Upper shell of a wafer box, lifted straight off by hand. Datum: the top face of the base's rim.

- Rim: 180 mm square with 4.5 mm corners, 1.2 mm thick, with a 0.3 mm inner chamfer. Inside it is a rebate, 177.6 mm square at the top with 3.3 mm corners, 5.5 mm deep, narrowing by 1 degree a side.
- In the middle of each side the rebate has a groove 8 mm wide and 0.25 mm deep, its mouth 1.7 to 3.1 mm below the datum.
- A foam pad, 172 mm square and 5 mm thick, lies under the top with its lower face 3.8 mm above the datum. Foam 3 mm thick lines the sides.
- Cushions on the pad push the lid up with up to 9.4 N. Upside down it must hold 10.6 N; the pull to open it is at most 30 N.
- Up to 30 N from boxes stacked on top goes to the rim.
- It must find its place when set down 1 mm aside.
- Height above the datum up to 15 mm. Cracks visible; -20 to 60 °C. No side actions in the tool.
- 10,000 a year.

Above the datum the height adds up: 3.8 mm, the 5 mm pad and a 2.2 mm top make 11 mm. Below it a 5 mm lip enters the rebate with 0.2 mm of play a side. It stops 0.5 mm short of the floor, so the shoulder carries the stacked load. A 0.5 mm chamfer on the lip, the rim's 0.3 mm and the play together centre a lid set down 1 mm aside.

Four ribs, 6 mm wide, spring the rim by 0.5 mm, and each has a 0.25 mm bead for the groove. Its holding flank lies 40 degrees from the pull. I estimate 19 N for the four, to be tested.

The lip is only 1.0 to 1.2 mm thick above its chamfer and flexes, so I choose clear polycarbonate, injection moulded. The tool parts at the shoulder. Its inner core draws first, and the lip can then spring inward to free the beads without side actions. The gate sits in a 0.4 mm deep dimple on top.

The model, in CadQuery:

```python
"""Lid, as it sits on the box: z = 0 is the lower edge of the lip, and the datum, the top of the base's rim, is at z = LIP_H."""

from math import radians, tan
import cadquery as cq

BOX = 180
SKIRT_H = 11
CORNER_R = 4.5
EDGE_R = 2
COVE_R = 0.6
WALL = 2.5
PANEL = 2.2  # floor of the base and top of the lid
DRAFT = 1
SLOPE = tan(radians(DRAFT))
DIMPLE_D, DIMPLE_H = 5, 0.4  # the sprue is trimmed to its floor, below the face that stands or is stacked on
RIM = 1.2
LIP_H = 5
LID_H = SKIRT_H + LIP_H
LIP_PLAY = 0.2  # a side
LIP_INSET = RIM + LIP_PLAY
ROOT_R = 0.3  # at the roots of rim and lip
LIP_LEAD = 0.5
CATCH_W, CATCH_GRIP = 6, 0.5  # a rib on the lip, which keeps the rim sprung out by this
BEAD, BEAD_LAND, BEAD_DROP = 0.25, 0.5, 2  # on the rib: height, crest, and depth under the rim
HOLD_ANGLE = 40  # of the bead's upper flank, from the pull
FLANK_H = BEAD / tan(radians(HOLD_ANGLE))


def outline(inset=0):
    """Plan of the box at the joint, inset from its outside."""
    return cq.Sketch().rect(BOX - 2 * inset, BOX - 2 * inset).vertices().fillet(CORNER_R - inset)


def downward(z):
    """Workplane at height z that faces down."""
    return cq.Workplane(cq.Plane(origin=(0, 0, z), xDir=(1, 0, 0), normal=(0, 0, -1)))


def catch_plane(rim_z):
    """Section through a catch, with its origin on the face of the rebate, level with the top of the bead's crest."""
    return cq.Workplane("XZ", origin=(BOX / 2 - RIM - BEAD_DROP * SLOPE, 0, rim_z - BEAD_DROP))


def catch():
    """Rib on the lip: a lead-in ramp, the bead, and its holding flank."""
    crest, root, toe = CATCH_GRIP + BEAD, -2 * LIP_PLAY, BEAD_DROP - LIP_H + LIP_LEAD
    return (
        catch_plane(LIP_H)
        .polyline([(root, toe), (crest, -BEAD_LAND), (crest, 0), (CATCH_GRIP, FLANK_H),
                   (CATCH_GRIP, BEAD_DROP), (root, BEAD_DROP)])
        .close()
        .extrude(CATCH_W / 2, both=True)
    )


lid = (
    cq.Workplane("XY", origin=(0, 0, LIP_H))
    .placeSketch(outline())
    .extrude(SKIRT_H, taper=DRAFT)
    .faces(">Z").edges().fillet(EDGE_R)
)

# Lip, its chamfer and its catches
lip_straight = LIP_H - LIP_LEAD
lip = downward(LIP_H).placeSketch(outline(LIP_INSET)).extrude(lip_straight, taper=DRAFT)
lead = (
    downward(LIP_LEAD)
    .placeSketch(outline(LIP_INSET + lip_straight * SLOPE))
    .extrude(LIP_LEAD, taper=45)
)
inside_rim = BOX / 2 - RIM + 0.1
lid = (
    lid.union(lip)
    .union(lead)
    .edges(cq.selectors.BoxSelector(
        (-inside_rim, -inside_rim, LIP_H - 0.1), (inside_rim, inside_rim, LIP_H + 0.1), boundingbox=True))
    .fillet(ROOT_R)
)
for angle in (0, 90, 180, 270):
    lid = lid.union(catch().rotate((0, 0, 0), (0, 0, 1), angle))

# Hollow
hollow = (
    cq.Workplane("XY")
    .placeSketch(outline(WALL))
    .extrude(LID_H - PANEL, taper=DRAFT)
    .faces(">Z").edges().fillet(COVE_R)
)
dimple = cq.Workplane("XY", origin=(0, 0, LID_H)).circle(DIMPLE_D / 2).extrude(-DIMPLE_H)  # gate dimple

result = lid.cut(hollow).cut(dimple)
```
